Behind a battery door, a sliding latch must catch the 2 mm sheet below the door opening, let go when fingers reach in behind the handle, and ride over the sheet by itself as the door is pushed shut. Heights are from the opening's lower edge: the finger recess is 56 mm wide with 2 mm side walls and runs from 31.5 to 53.5 mm; over the latch's depth these walls end at 47.5 mm, and the latch rests on them; a 6 mm spring on its centreline, 18 mm long when fitted and pressing with about 3 N, is held at 73.5 mm; and the drawer's floor, at 6 to 8 mm, has two guide notches 9 mm wide, 67.6 mm apart. There is 6.6 mm of depth behind the door and 6 mm of upward travel, a hand may pull with 100 N, and 150 are needed a year.

One flat piece can do all three jobs: a bar for the fingers and two legs that catch. I laser-cut it from 6 mm stainless 304, which needs no coating to wear off where it slides.

The bar's lower edge lies at 47.5 mm, so it hangs 6 mm into the recess and the fingers lift it by that much. The legs are 7 mm wide and pass the recess's walls with 0.3 mm to spare. They reach 3.8 mm below the opening's edge, so the full lift clears the sheet by 2.2 mm.

Each tip is ground to a ramp, 40° off the bolt's thickness. It rises 4.8 mm, more than the legs' reach of 3.8 mm, so shutting the door lifts the bolt. The face toward the door stays square and holds. A pull of 50 N on each leg, 9 mm from the notch, gives 50 × 9 / 42 = 11 MPa. A 3 mm deep notch in the top of the bar keeps the spring in place.

Left sharp, the bar's lower edges, which the fingers press, and the 50° tips, which stick out below the door when the drawer is open, can cut a hand. So they are broken by 0.3 mm; that still leaves 3.7 mm of catch. After grinding, the bolt is tumbled, which takes the burr off its other edges, the tips' sides among them.

CAD program (CadQuery, mm):

```python
"""Latch bolt. Its face at z = LATCH_T lies on the door, and catches.

y = 0 is the handle's middle, 54 above the opening's lower edge."""

import math
import cadquery as cq

DOOR_Z = 146
DOOR_H = 100
HANDLE_Z = 150
GRIP_L = 56
GRIP_H = 22
GRIP_WALL = 2
LATCH_T, LATCH_LEG, LATCH_BAR, LATCH_TRAVEL, LATCH_CATCH, LATCH_RAMP, LATCH_PLAY = 6, 7, 11, 6, 4, 40, 0.3
LATCH_SPRING_OUTER, LATCH_SPRING_SEAT = 6, 3
EDGE_BREAK = 0.3  # on the tips and the bar's lower edges, which a hand meets; the rest is tumbled

GRIP_AT = (0, -0.5 - GRIP_H / 2)  # from the handle's middle, as are the latch's places
PAWL_XS = [e * (GRIP_L / 2 + GRIP_WALL + LATCH_PLAY + LATCH_LEG / 2) for e in (-1, 1)]
PAWL_TIP = DOOR_Z - DOOR_H / 2 - LATCH_CATCH - HANDLE_Z
LATCH_W, LATCH_REST = 2 * PAWL_XS[1] + LATCH_LEG, GRIP_AT[1] + GRIP_H / 2 - LATCH_TRAVEL
LATCH_TOP = LATCH_REST + LATCH_BAR
SPRING_FOOT = LATCH_TOP - LATCH_SPRING_SEAT


def latch_bolt_blank():
    outer, inner, seat = LATCH_W / 2, LATCH_W / 2 - LATCH_LEG, LATCH_SPRING_OUTER / 2 + LATCH_PLAY
    half = [(inner, LATCH_REST), (inner, PAWL_TIP), (outer, PAWL_TIP), (outer, LATCH_TOP), (seat, LATCH_TOP), (seat, SPRING_FOOT)]
    return cq.Workplane("XY").polyline(half + [(-x, y) for x, y in half[::-1]]).close()


rise = LATCH_T * math.tan(math.radians(LATCH_RAMP))
ramp = (
    cq.Workplane("YZ")
    .polyline([(PAWL_TIP, 0), (PAWL_TIP + rise, 0), (PAWL_TIP, LATCH_T)])
    .close()
    .extrude(LATCH_W, both=True)
)
bolt = latch_bolt_blank().extrude(LATCH_T).cut(ramp)
bolt = bolt.edges("|X").edges("<Y").chamfer(EDGE_BREAK)  # the tips
for z, inside in ((0, EDGE_BREAK), (LATCH_T, LATCH_T - EDGE_BREAK)):  # the bar's lower edges, from leg to leg
    corner = (
        cq.Workplane("YZ")
        .polyline([(LATCH_REST, z), (LATCH_REST + EDGE_BREAK, z), (LATCH_REST, inside)])
        .close()
        .extrude(LATCH_W / 2 - LATCH_LEG, both=True)
    )
    bolt = bolt.cut(corner)

result = bolt
```
